The yoke is the central body of a hand gear puller. A forcing screw runs through it, and three arms hang from it, 120 degrees apart.

Heights are from the level of the arm pivots, with the pulled part below.

- Screw: M20 × 2.5, greased, 9.8 kN in normal use
- Arm pivots: 10 mm bolts, 42 mm from the screw axis, square to each arm
- Each arm starts as two flat straps, 15 mm apart inside, with round ends of 14.5 mm radius about the bolt
- Between the straps, the yoke must also give each jaw a fulcrum 78 mm from the axis, bearing as high as possible; the jaws lean up to 11 degrees either way
- Hub: within 27 mm of the axis, to clear the straps
- Overload, per arm: 10.5 kN downward and up to 11 kN outward at the pivot, with up to 7 kN inward at the fulcrum
- Oily, sometimes damp workshops
- 10,000 a year

The yoke is a nut with three arms, and each arm must be both a pivot and a fulcrum. I forge it in C45 along the hub axis, then mill, drill and tap it, harden it for the thread and fulcrums, and blacken it.

The hub is 40 mm across and 36 mm high, which gives about 14 turns of thread. Each lug is 28 mm high and milled to 15 mm thick from 26 mm out. The straps' ends start at 27.5 mm, so they clear the cutter's run-out. At 26 mm the overload bends the lug by 10.5 kN × 16 mm, about 90 MPa.

The lug's end is milled at 78 mm. Its lower half is forged falling back by 25 degrees, so a jaw that leans out at the top usually bears about 4 mm below the pivots, not 14 mm. The pivot holes are 10.3 mm. Draft is 5 degrees elsewhere, with 3 mm radii at the lug roots.

The model, in CadQuery:

```python
"""Yoke."""

from math import hypot, radians, tan
import cadquery as cq

DRAFT = 5
EDGE_R, ROOT_R = 2, 3
STOCK = 1  # on the faces that are machined
PIVOT_D = 10.3
GAP = 15  # between the straps: the thickness of the lugs, and of a jaw at its lower pivot
THREAD_D = 20
ARMS = (0, 120, 240)
HUB_D, HUB_H, HUB_CHAMFER = 40, 36, 0.5
LUG_H, LUG_PIVOT = 28, 42
LUG_END, LUG_END_R, LUG_END_STOCK = 78, 4, 2  # the fulcrum of the jaw, milled
LUG_UNDERCUT = 25  # degrees: the end falls back below the parting, so that a leaning jaw still bears high on it
CHEEK_START, CHEEK_R = 26, 8  # where the milled cheeks run out


def on_arm(shape, angle):
    return shape.rotate((0, 0, 0), (0, 0, 1), angle)


def is_root(edge):
    """Whether an edge is one where a lug meets the wall of the hub."""
    c = edge.Center()
    return 0.1 < c.z < LUG_H / 2 + 1 and hypot(c.x, c.y) < HUB_D / 2 and edge.geomType() != "LINE"


def yoke_half(end_draft):
    """What one die forms of the yoke, standing on the parting."""
    slope = tan(radians(DRAFT))
    hub_z = HUB_H / 2 + STOCK
    sections = []
    for z in (0, LUG_H / 2):
        length = LUG_END + LUG_END_STOCK - z * tan(radians(end_draft))
        width = GAP + 2 * STOCK + (LUG_H - 2 * z) * slope
        section = cq.Sketch().rect(length, width).vertices().fillet(LUG_END_R)
        sections.append(section.moved(cq.Location(cq.Vector(length / 2, 0, z))))
    lug = cq.Workplane().placeSketch(*sections).loft().faces(">Z").edges().fillet(EDGE_R)

    hub = cq.Workplane(obj=cq.Solid.makeCone(HUB_D / 2, HUB_D / 2 - hub_z * slope, hub_z))
    # The seam of the hub lies between two lugs
    yoke = on_arm(hub, 60).faces(">Z").edges().fillet(EDGE_R)
    for angle in ARMS:
        yoke = yoke.union(on_arm(lug, angle))
    return yoke.edges().filter(is_root).fillet(ROOT_R)


def make_yoke_forging():
    upper, lower = yoke_half(DRAFT), yoke_half(LUG_UNDERCUT)
    return upper.union(lower.mirror("XY"))


# The hub is faced, drilled and tapped
yoke = (
    make_yoke_forging()
    .intersect(cq.Workplane().box(4 * LUG_END, 4 * LUG_END, HUB_H))
    .faces(">Z")
    .workplane(origin=(0, 0, 0))
    .hole(THREAD_D)
    .faces(">Z or <Z")
    .edges(cq.selectors.RadiusNthSelector(0))
    .chamfer(HUB_CHAMFER)
)

# Both cheeks of each lug are milled flat for the straps, and its end for the jaw
cheek_x, cheek_y = (CHEEK_START + LUG_END + CHEEK_R) / 2, GAP / 2 + CHEEK_R
milling = (
    cq.Workplane()
    .pushPoints([(cheek_x, -cheek_y), (cheek_x, cheek_y)])
    .slot2D(LUG_END + CHEEK_R - CHEEK_START + 2 * CHEEK_R, 2 * CHEEK_R)
    .extrude(HUB_H, both=True)
    .moveTo(LUG_END + LUG_END_STOCK, 0)
    .rect(2 * LUG_END_STOCK, 2 * GAP)
    .extrude(HUB_H, both=True)
)
pivot = cq.Workplane("XZ").moveTo(LUG_PIVOT, 0).circle(PIVOT_D / 2).extrude(GAP, both=True)
for angle in ARMS:
    yoke = yoke.cut(on_arm(milling, angle)).cut(on_arm(pivot, angle))

result = yoke
```
